In the drawbar of a towed sprayer, a round boss of 90 mm diameter runs lengthwise through a square box tube, 120 mm outside with a 10 mm wall and 20 mm outer corners. This plate closes the front end of the tube and holds the boss on its axis. With the tube's front end as datum, the boss stands out 17 mm. Tractor pull acts along the boss, up to 15 kN, and in the worst case this plate carries all of it. The joint works outdoors on rough ground; 40 plates a year are wanted.

The plate has to pass 15 kN from a 90 mm circle to a square wall that starts 50 mm from the axis. That gap is only 5 mm at mid-side, so the load is shear: 15,000/(3.14 x 90 x 12) = 4.4 MPa. Strength would allow thinner plate. I take 12 mm S355, close to the tube's 10 mm wall so that both heat evenly in welding, and it leaves 5 mm of boss standing out for a fillet.

The outline is 112 mm square. It lies on 6 mm of the tube's wall and leaves a 4 mm ledge all round for the outer weld. Corners of 16 mm keep that ledge even round the tube's 20 mm corners. The hole is 90.2 mm, enough for the boss to slide through. It is laser cut, with no machining, because the weld fills the 0.1 mm of play round the boss.

CAD program (CadQuery, mm):

```python
"""Yoke front plate. z = 0 is the middle of its thickness, 6 mm ahead of the tube's front end."""

import cadquery as cq

WELD_GAP = 0.2
BOSS_D = 90
NECK = (120, 120, 10)
YOKE_PLATE_T = 12

half = NECK[0] / 2 - 4

result = (
    cq.Workplane("XY")
    .box(2 * half, 2 * half, YOKE_PLATE_T)
    .edges("|Z")
    .fillet(16)
    .faces(">Z")
    .workplane()
    .hole(BOSS_D + WELD_GAP)
)
```
